Under each bow mooring cleat the hull is flat aluminium plate, only 3 mm thick. A backing block, 150 mm long, 50 wide and 15 thick, is welded to its underside and takes the cleat's two bolts. The rope pulls with 5 kN along the cleat's length, up to 56 mm above the plate, and so tries to tip the block and crease the plate at its ends. Design a stiffener to stand along each long side of the block, touching both block and plate, and spread that tipping load. Welded 5052 yields at 65 MPa, welded 5083 at 125. The space below is dry but salty. Two per cleat and two cleats make 24 a year.

The tipping moment is 5 kN × 59 mm = 295 N m, measured to the underside of the plate. On the block alone, 150 mm long, it would press on the plate with about 2 kN at each end. A bar 440 mm long cuts that to 670 N for the pair, 335 N per bar.

I use a flat bar on edge, laser-cut from 6 mm 5052 plate, since depth gives stiffness for little weight. At the middle it is 50 mm deep: 335 N × 220 mm / 2,500 mm³ = 30 MPa, under half the welded yield.

The full depth runs over the middle 220 mm, past both ends of the block. From there the lower edge rises to leave 10 mm at the tips. The bar grows softer towards its ends, so it does not make a new hard spot in the plate. The top edge is straight, as the plate is flat.

CAD program (build123d, mm):

```python
"""Bow carling. A flat bar on edge beside a cleat's backing; its top edge follows the plate.
It is drawn lying on its side: y is up, and y = 0 is the underside of the plate."""

from build123d import *

CARLING = (440, 50, 6)
radius = None

half, depth, thickness = CARLING[0] / 2, *CARLING[1:]
sag = half * half / 2 / radius if radius else 0
with BuildPart() as carling:
    with BuildSketch():
        with BuildLine():
            Polyline((-half, -sag), (-half, -sag - 10), (-half / 2, -depth), (half / 2, -depth), (half, -sag - 10), (half, -sag))
            ThreePointArc((half, -sag), (0, 0), (-half, -sag)) if radius else Line((half, 0), (-half, 0))
        make_face()
    extrude(amount=thickness / 2, both=True)

result = carling.part
```
